Two level plates, each 3.5 mm thick with 45 mm between them, form the centre frame of a drone. Upright pieces between neighbouring arms keep one plate from shifting over the other.

- Each piece stands square to the plates, with its middle plane 119 mm from the frame's centre.
- Both plates have a slot there, 2.7 mm wide and 26.7 mm long over its round ends.
- The arm roots to left and right leave 80 mm between them.
- Nothing may stand proud of the plates' outer faces.
- Leads up to 6.5 mm thick cross the middle, within 20 mm of centre sideways and 12 mm in height.
- It goes in from above, before the upper plate, and stays without screws.
- 600 a year.

With no screws allowed, the piece locks by its shape: a tab above and a tab below, 24 mm wide, each as deep as a plate is thick. That makes 52 mm over the tabs, flush with both outer faces. The shoulders, 45 mm apart, hold the plates at their distance.

It is cut from 2.5 mm phenolic laminate, which leaves 0.2 mm of play in the slot. A router can't cut a sharp inner corner, so a 4 mm round relief beside each tab lets the shoulder seat fully.

The width of 78 mm leaves about 1 mm to each arm root. A 48 x 28 mm window passes the leads and leaves 8.5 mm of material above and below, or 6.5 mm at the reliefs.

CAD program (CadQuery, mm):

```python
"""Side web, drawn flat: y is the height, from midway between the plates, and z = 0 is the face toward the frame's centre, 117.75 from it."""

import cadquery as cq

PLATE_T, WEB_T = 3.5, 2.5
PLATE_GAP = 45
WEB_L = 78
WEB_TAB = 24
WEB_WINDOW = (48, 28)
WEB_RELIEF = 4

end = WEB_L / 2
shoulder = PLATE_GAP / 2
tab_x = WEB_TAB / 2
tab_y = shoulder + PLATE_T
relief_mid = tab_x + WEB_RELIEF / 2
relief_end = tab_x + WEB_RELIEF
relief_y = shoulder - WEB_RELIEF / 2

# outline with a tab on each long side and a round relief at each tab root
web = (
    cq.Workplane("XY")
    .moveTo(-end, -shoulder)
    .lineTo(-relief_end, -shoulder)
    .threePointArc((-relief_mid, -relief_y), (-tab_x, -shoulder))
    .lineTo(-tab_x, -tab_y)
    .lineTo(tab_x, -tab_y)
    .lineTo(tab_x, -shoulder)
    .threePointArc((relief_mid, -relief_y), (relief_end, -shoulder))
    .lineTo(end, -shoulder)
    .lineTo(end, shoulder)
    .lineTo(relief_end, shoulder)
    .threePointArc((relief_mid, relief_y), (tab_x, shoulder))
    .lineTo(tab_x, tab_y)
    .lineTo(-tab_x, tab_y)
    .lineTo(-tab_x, shoulder)
    .threePointArc((-relief_mid, relief_y), (-relief_end, shoulder))
    .lineTo(-end, shoulder)
    .close()
    .extrude(WEB_T)
)

window = (
    cq.Workplane("XY")
    .rect(*WEB_WINDOW)
    .extrude(WEB_T)
    .edges("|Z")
    .fillet(8)
)

result = web.cut(window)
```
